Design the link between a robot's first joint and the shoulder casting that turns on it. Take the joint's fixed front face as zero, upward positive, all on one axis.

The joint's output is 58 mm across and ends at 3 mm. It has eight M4 threads on a 46 mm circle, first at 22.5°, and a 3 mm dowel at 0° on that circle, 2.5 mm proud. Cables come up through the centre in a 12 mm bore.

The casting ends in a skirt with a 94 mm bore, from 4 mm up to 15 mm. Eight M4 screws point inward through it at 9.5 mm, first at 22.5°; it has a keyway for a 3 mm pin at 0°. A rubber band, 105 mm across, covers the screws.

The fixed base top is at zero; don't touch it. Peak loads are 107 N m of twist and 120 N m of tilt. Yearly need: 200.

Every mating face is round about one axis, so I turn the hub from 6061, then drill it and mill the dowel's slot.

A recess 58 mm across and 2 mm deep centres it on the output. The dowel only has to clock it, so it stands in a radial slot and doesn't fight the recess. Eight M4 screws hold a 4 mm web. A tilt of 120 N m puts about 2 × 120 / (8 × 0.023) = 1.3 kN on the worst screw, and 107 N m of twist asks 580 N of grip from each, so they must be high-strength screws, fully tightened.

The rim rises as a 94 mm spigot with a 6 mm wall, enough for the radial M4 threads. A blind radial hole takes the key pin. Below the spigot, a 106.8 mm lip gives the skirt its stop and shields the band's edge. It runs 1 mm above the base. A 16 mm centre hole leaves room for a grommet round the cables.

The model, in CadQuery:

```python
"""Shoulder hub."""

import math
import cadquery as cq

LEAD_IN, EDGE = 0.5, 0.3
SLIP = 0.04
GAP = 1  # between two links
CLEAR = {2: 2.4, 2.5: 2.9, 3: 3.4, 4: 4.5, 6: 6.6}
DOWEL_D, DOWEL_L, DOWEL_DEPTH = 3, 6, 3.5  # m6 pins in blind H7 holes, drawn without their few microns of grip
DOWEL_SLOT_W, DOWEL_SLOT_L = DOWEL_D + SLIP, 3.6  # a dowel that only clocks a piece stands in a slot, which points at the pilot or the other dowel
OUTPUT_FACE = 3
MOUNT_AT = 22.5

# the large module's output
output_r, output_bolt_r, output_screw, output_web = 29, 23, (4, 12), 4
dowel_r, cable_hole_r = 23, 8

# the shoulder's band
BAND_W = 11
RADIALS = 8
RADIAL_AT = 22.5
spigot_r, cup_r, lip_r, lip_t, screw = 47, 41, 53.4, 3, (4, 10)

lip_top, web = GAP + lip_t, OUTPUT_FACE + output_web
top = lip_top + BAND_W - 0.3
band_z = lip_top + BAND_W / 2
seat_r = spigot_r - SLIP / 2

hub = (
    cq.Workplane("XZ")
    .polyline([
        # the recess that centres the hub on the module's output
        (cable_hole_r, OUTPUT_FACE), (output_r, OUTPUT_FACE),
        (output_r, GAP + EDGE), (output_r + EDGE, GAP),
        # lip
        (lip_r - 0.6, GAP), (lip_r, GAP + 0.6),
        (lip_r, lip_top - 0.8), (lip_r - 0.8, lip_top),
        # spigot and cup
        (seat_r, lip_top), (seat_r, top - LEAD_IN), (seat_r - LEAD_IN, top),
        (cup_r + EDGE, top), (cup_r, top - EDGE), (cup_r, web),
        # cable hole
        (cable_hole_r + 1, web), (cable_hole_r, web - 1),
    ])
    .close()
    .revolve(360, (0, 0, 0), (0, 1, 0))
)

output_holes = (
    cq.Workplane("XY", origin=(0, 0, OUTPUT_FACE))
    .polarArray(output_bolt_r, MOUNT_AT, 360, 8)
    .circle(CLEAR[output_screw[0]] / 2)
    .extrude(output_web + 0.5)
)
hub = hub.cut(output_holes)

# Where the floor of that recess takes the output's dowel.
dowel_slot = (
    cq.Workplane("XY", origin=(dowel_r, 0, OUTPUT_FACE))
    .slot2D(DOWEL_SLOT_L, DOWEL_SLOT_W)
    .extrude(DOWEL_L / 2)
)
hub = hub.cut(dowel_slot)

radial_hole = (
    cq.Workplane("YZ", origin=(cup_r - 0.5, 0, band_z))
    .circle(screw[0] / 2)
    .extrude(spigot_r - cup_r + 1)
)
for k in range(RADIALS):
    hub = hub.cut(radial_hole.rotate((0, 0, 0), (0, 0, 1), RADIAL_AT + 360 * k / RADIALS))

# A blind hole that keeps its dowel from dropping through; it is reamed down to the drill's point.
core = (DOWEL_D - 0.2) / 2
point = -DOWEL_DEPTH - core / math.tan(math.radians(59))
dowel_hole = (
    cq.Workplane("XZ", origin=(spigot_r, 0, band_z))
    .polyline([(point, 0), (-DOWEL_DEPTH, core), (-DOWEL_DEPTH, DOWEL_D / 2), (0.5, DOWEL_D / 2), (0.5, 0)])
    .close()
    .revolve(360, (0, 0, 0), (1, 0, 0))
)
hub = hub.cut(dowel_hole)

result = hub
```
